- Keeps a 22 mm bundle of leads off the fast shaft inside a robot's hollow roll reducer.
- Datum: the reducer's output face; forward is into the forearm.
- The reducer's hollow shaft has a 29 mm bore and ends 72 mm behind the datum. It turns at up to 5,500 rpm. The output face has a 38 mm opening.
- The forearm is bolted to that face and has a 52 mm bore. Round the bore's mouth is a recess, 56.3 mm across and 2 mm deep, which the reducer's face closes.
- The tube turns with the forearm. The leads twist up to 200° either way and rub on it.
- Behind the reducer the leads come up from below and turn forward on a 47 mm radius, which ends 76 mm behind the datum.
- No load but the leads. There is no room for screws.
- 200 a year, each fitted before the forearm is bolted on.

With a 22 mm bundle inside and a 29 mm spinning bore outside, there are 3.5 mm a side for everything. I give the tube a 23 mm bore and a 2 mm wall. Its outside is then 27 mm, and 1 mm of air remains to the shaft.

Acetal is slippery, so the leads can twist in it with little wear, and it turns cleanly at this wall.

The joint between forearm and reducer holds it. A lip 56 mm across and 2 mm thick fills the recess and is caught when the forearm is bolted on. The lip's flat face also squares up the long tube. Ahead of it, a 51.8 mm head fits 12 mm into the forearm's bore and centres it.

The tube reaches 76 mm behind the datum, 4 mm past the end of the shaft, so no lead can touch the shaft's edge. The front mouth is rounded to 1.5 mm.

The leads' bend ends just at the rear mouth, and the tube slips round them most at that end. The corners of a 0.5 mm chamfer would chafe them there, so this edge of the bore is rounded to 1.5 mm too. The outer edge is broken by only 0.2 mm, so that both fit on the 2 mm wall.

CAD program (CadQuery, mm):

```python
"""Cable tube of J4, the roll joint. Its z runs forward, with z = 0 at the front mouth; the reducer's output face is at z = -14."""

import cadquery as cq

J4_SHAFT_END = 72  # from the reducer's output face toward the motor
FORK_HOLE = 52
TUBE_LIP = (56, 2)
LIP_Z = -14
J4_TUBE_END = LIP_Z - J4_SHAFT_END - 4
# corners of the turned half section (diameter, z)
J4_TUBE = [(23, 0), (FORK_HOLE - 0.2, 0), (FORK_HOLE - 0.2, LIP_Z + TUBE_LIP[1]), (TUBE_LIP[0], LIP_Z + TUBE_LIP[1]), (TUBE_LIP[0], LIP_Z),
           (27, LIP_Z), (27, J4_TUBE_END), (23, J4_TUBE_END)]
edge = 0.5

smallest = cq.selectors.RadiusNthSelector(0)
largest = cq.selectors.RadiusNthSelector(-1)

result = (
    cq.Workplane("XZ")
    .polyline([(d / 2, z) for d, z in J4_TUBE])
    .close()
    .revolve(360, (0, 0), (0, 1))
    .edges(largest).chamfer(edge)
    .faces(">Z").edges(largest).chamfer(edge)
    .faces("<Z").edges(largest).chamfer(0.2)
    .edges(smallest).fillet(1.5)  # the leads bend at the rear mouth
)
```
